House a thumb latch in a 1.2 mm steel door, coated to 1.36 mm. Datum: the door's outer face at the pivot, X toward the bolt's tip, Z inward.

- Door cut-out: X −24.5 to 20.5, 35 mm wide, then 18 mm wide to X 25.5.
- Paddle: X −21.5 to 16.5, 21 mm wide, face at Z −3. It rocks 23° on a 2.5 mm cross pin at Z 2.65; its 6 mm wide finger reaches Z 16.4 at X 8.
- Bolt: Z 11.2 to 17.2. Its block is 15.2 mm wide, X 3 to 15; its 13 mm tongue ends at X 41. It retracts 5.4 mm.
- Spring: 5.8 mm across, from X −10.8 to the block, 14 N at most.
- A 1.5 mm plate keeps the bolt in from the rear at Z 17.4, on two M2.5 screws at (−4, ±13.8) and 4.2 mm locating holes at (−19.5, ±13.8). Its window, X −21.5 to 14.5 and 13 mm wide, clears the finger, which swings to Z 18.6.

It is on show, indoors. Stand-out at most 5 mm; 5,000 a year.

Pockets from both sides, thin walls and a bright face call for a zinc die casting, tumbled and chromed. It parts under the bezel.

The bezel, 57 x 39 x 3 mm with bevelled edges, covers the cut-out all round. The front pocket holds the paddle, and a small rest carries its tail. A window in the floor lets the finger through to the bolt.

From the rear I core a stepped channel: 9 mm wide for the spring, 16 for the block and 13.6 for the tongue. The wide part ends at X −2.4, which stops the block after 5.4 mm. A nose 17 mm wide carries the tongue to X 25, so only 16 mm overhangs.

The cross pin does a second job. It runs behind the door, 1.4 mm from the bezel's underside, and so traps the coated 1.36 mm sheet without screws. Its 2.6 mm hole is drilled, as are the screws' holes, which are tapped. Two cast pegs place the plate, and slots in the side walls keep the sections thin.

CAD program (build123d, mm):

```python
"""Latch housing."""

from build123d import *

DRAFT = 0.6  # degrees on mouldings
COAT = 0.1  # room for the powder coat on each face
DOOR_T = 1.2
LATCH_DRAFT = 1.5
LATCH_FILLET = 0.4
LATCH_ROOT = 0.35
LATCH_TAIL, LATCH_NOSE, LATCH_WIDE, LATCH_DEEP = -24, 20, 34, 17.4
LATCH_GUIDE, LATCH_GUIDE_WIDE, LATCH_GUIDE_CORE = 25, 17, (19.6, 22.8, 10)  # a nose that carries the bolt near its tip
BEZEL_LONG, BEZEL_WIDE, BEZEL_HIGH, BEZEL_LAND, BEZEL_BEVEL = 57, 39, 3, 0.8, 40
LATCH_POCKET, LATCH_POCKET_WIDE, LATCH_FLOOR, BOLT_FLOOR = (-22, 18), 22, 9.6, 11.1
LATCH_SPRING_SEAT, BOLT_STOP = -11, -2.4
LATCH_REST = (-23, -20.5, 8)  # the paddle's tail lies on it
LATCH_CHANNELS = [(-22, -13, 16), (LATCH_SPRING_SEAT, 0, 9), (BOLT_STOP, 15, 16), (14, LATCH_GUIDE + 1, 13.6)]  # core-out, spring, block, tongue
LATCH_WINDOW, LATCH_SIDE = (1, 13, 7), 13.8
LATCH_CORES, LATCH_CORE_FLOOR = [(-16.5, -6.2, 3), (-1.8, 17.5, 3)], 5.5  # in the side walls
LATCH_INNER_CORES, LATCH_INNER_Y = (-11.5, -4, 4.2), 8.2  # under the plate
LATCH_SCREW_X, LATCH_SCREW_DEEP, LATCH_PEG_X, LATCH_PEG, LATCH_PEG_HIGH = -4, 9, -19.5, 4, 1.8
PADDLE_T = 2
LATCH_PIN = 2.5
LATCH_PIN_HOLE = 2.6
LATCH_PIN_Z = DOOR_T + 2 * COAT + LATCH_PIN / 2
CUT = Mode.SUBTRACT
SIDES = (-1, 1)


def outline(corners):
    """A closed outline with rounded corners."""
    points = [c[:2] for c in corners]
    if sum(a[0] * b[1] - a[1] * b[0] for a, b in zip(points, points[1:] + points[:1])) < 0:
        points.reverse()
    with BuildSketch() as shape:
        Polygon(*points, align=None)
        for x, y, radius in (c for c in corners if len(c) == 3):
            fillet(shape.vertices().sort_by_distance((x, y, 0))[0], radius)
    return shape.sketch


def field(x0, x1, y0, y1, radius=0):
    return outline([(x, y, radius) if radius else (x, y) for x, y in ((x0, y0), (x1, y0), (x1, y1), (x0, y1))])


def lane(x0, x1, wide, y=0, radius=0):
    return field(x0, x1, y - wide / 2, y + wide / 2, radius)


def discs(diameter, *centres):
    with BuildSketch() as shape:
        with Locations(*centres):
            Circle(diameter / 2)
    return shape.sketch


def prism(sketch, start, end, plane=Plane.XY, mode=Mode.ADD):
    """Extrudes a sketch between two levels of a plane."""
    extrude(plane.offset(start) * sketch, amount=end - start, dir=plane.z_dir, mode=mode)


def drafted(sketch, start, end, plane=Plane.XY, mode=Mode.ADD, draft=DRAFT):
    """Extrudes a sketch between two levels of a plane, narrowing as it goes."""
    for face in sketch.faces():
        solid = Solid.extrude(face, (0, 0, end - start))
        walls = [wall for wall in solid.faces() if abs(wall.normal_at().Z) < 0.5]
        add(plane.offset(start) * solid.draft(walls, Plane.XY, draft if end > start else -draft), mode=mode)


def cored_pocket(sketch, start, end):
    """A cast or moulded pocket, with draft and a rounded floor."""
    with BuildPart() as core:
        drafted(sketch, start, end, draft=LATCH_DRAFT)
        fillet(core.edges().group_by(Axis.Z)[-1 if end > start else 0], LATCH_FILLET)
    add(core.part, mode=CUT)


def latch_pair(x):
    return [(x, side * LATCH_SIDE) for side in SIDES]


def latch_plan(play=0):
    """The outline of the housing's body and of its plate."""
    wide, narrow = LATCH_WIDE / 2 + play, LATCH_GUIDE_WIDE / 2 + play
    half = [(LATCH_TAIL - play, wide, 1.5), (LATCH_NOSE + play, wide, 1.5), (LATCH_NOSE + play, narrow, 1), (LATCH_GUIDE + play, narrow, 1)]
    return half + [(x, -y, radius) for x, y, radius in reversed(half)]


def latch_housing_casting():
    bezel = lane(-BEZEL_LONG / 2, BEZEL_LONG / 2, BEZEL_WIDE, radius=3.5)
    with BuildPart() as housing:
        drafted(outline(latch_plan()), 0, LATCH_DEEP, draft=1)
        prism(bezel, 0, -BEZEL_LAND)
        fillet(housing.faces().filter_by(Plane.XY).sort_by(Axis.Z)[1].inner_wires()[0].edges(), LATCH_ROOT)
        drafted(bezel, -BEZEL_LAND, -BEZEL_HIGH, draft=BEZEL_BEVEL)
        cored_pocket(lane(*LATCH_POCKET, LATCH_POCKET_WIDE, radius=1), -BEZEL_HIGH, LATCH_FLOOR)
        drafted(lane(*LATCH_REST, radius=0.6), LATCH_FLOOR, PADDLE_T - BEZEL_HIGH, draft=LATCH_DRAFT)
        for pocket in LATCH_CHANNELS:
            cored_pocket(lane(*pocket, radius=0.6), LATCH_DEEP, BOLT_FLOOR)
        for side in SIDES:
            for core_out in LATCH_CORES:
                cored_pocket(lane(*core_out, side * LATCH_SIDE, 1), LATCH_DEEP, LATCH_CORE_FLOOR)
            cored_pocket(lane(*LATCH_INNER_CORES, side * LATCH_INNER_Y, 1), LATCH_DEEP, BOLT_FLOOR)
        cored_pocket(lane(*LATCH_GUIDE_CORE, radius=1), BOLT_FLOOR, 0)
        prism(lane(*LATCH_WINDOW, radius=0.6), LATCH_FLOOR, BOLT_FLOOR, mode=CUT)
        drafted(discs(LATCH_PEG, *latch_pair(LATCH_PEG_X)), LATCH_DEEP, LATCH_DEEP + LATCH_PEG_HIGH, draft=3)
    return housing.part


with BuildPart() as housing:
    add(latch_housing_casting())
    prism(discs(2.5, *latch_pair(LATCH_SCREW_X)), LATCH_DEEP - LATCH_SCREW_DEEP, LATCH_DEEP, mode=CUT)
    prism(discs(LATCH_PIN_HOLE, (0, LATCH_PIN_Z)), -LATCH_WIDE, LATCH_WIDE, Plane.XZ, CUT)

result = housing.part
```
